Six rollers guide the platform carriage of a server lifter inside two upright steel channels.

- Track: 68 mm between the channel's flanges, S355, unpainted, with inside corner radii of up to 6 mm. Total play 0.6 mm.
- The roller turns on a 6004 bearing, 20 × 42 × 12 mm, which it must hold endways. The bearing's outer side is 9.3 mm from the channel's web.
- On the bearing's inner side the axle has a 26 mm collar.
- On its outer side a fixed 36 mm button starts 3.1 mm beyond the bearing. The roller must not touch it.
- Load 3.5 kN, at up to 25 mm/s along the channel.
- Tread and bore must run true, so that the play stays even.
- Clean, dry room. Quantity: 1,800 a year.

Track and play fix the tread at 67.4 mm. The roller is turned from C45 and blackened, a finish too thin to alter the fits. Tread and bearing seat are cut in one chucking, so they share an axis.

The tread's flat is 14 mm wide. At 3.5 kN its contact pressure on the track is about 0.418 × √(3,500 × 210,000 / (14 × 33.7)) = 522 MPa, which an S355 flange stands without indenting.

The bearing seat is bored 0.015 mm under 42 mm. A 2 mm lip stops the outer ring on one side and a bore circlip on the other. The lip's opening is 36 mm and clears the axle's collar.

Beyond the bearing the bore runs on for 4 mm to hold the circlip's groove. It therefore surrounds the first 0.9 mm of the button, with 3 mm to spare all round. The tread's outer edge has a 3 mm chamfer, which keeps it off the channel's corner radius.

The part in FreeCAD (millimetres):

```python
"""Carriage roller."""

import FreeCAD as App
import Part
from FreeCAD import Vector

TIGHT_BORE = 0.015
INNER_D = 80
INNER_T = 6
LIP = 2
ROLLER_PLAY = 0.6
B6004 = (20, 42, 12)
BORE_GROOVE = (2.5, 1.85)
BORE_END = 4
INNER_GAP = INNER_D - 2 * INNER_T
CARRIAGE_ROLLER = INNER_GAP - ROLLER_PLAY


def turned(*corners):
    """A half section of (diameter, z) corners, revolved about z."""
    points = [Vector(d / 2, 0, z) for d, z in corners]
    section = Part.Face(Part.makePolygon(points + points[:1]))
    return section.revolve(Vector(0, 0, 0), Vector(0, 0, 1), 360)


def bearing_seat(bearing, floor, back):
    """Corners of a bore from its mouth inward: a circlip groove, the seat down to floor, and a lip that ends at back."""
    (_, outside, width), (over, wide) = bearing, BORE_GROOVE
    seat, clip, mouth = outside - TIGHT_BORE, floor + width, floor + width + BORE_END
    return [(seat + 1, mouth), (seat, mouth - 0.5), (seat, clip + wide), (outside + over, clip + wide), (outside + over, clip),
            (seat, clip), (seat, floor), (seat - 6, floor), (seat - 6, back)]


d = CARRIAGE_ROLLER

w = B6004[2] + BORE_END  # the large chamfer clears the inside corner of the channel

result = turned((d - 2, -LIP), (d, 1 - LIP), (d, w - 3), (d - 6, w), *bearing_seat(B6004, 0, -LIP))
Part.show(result)
```
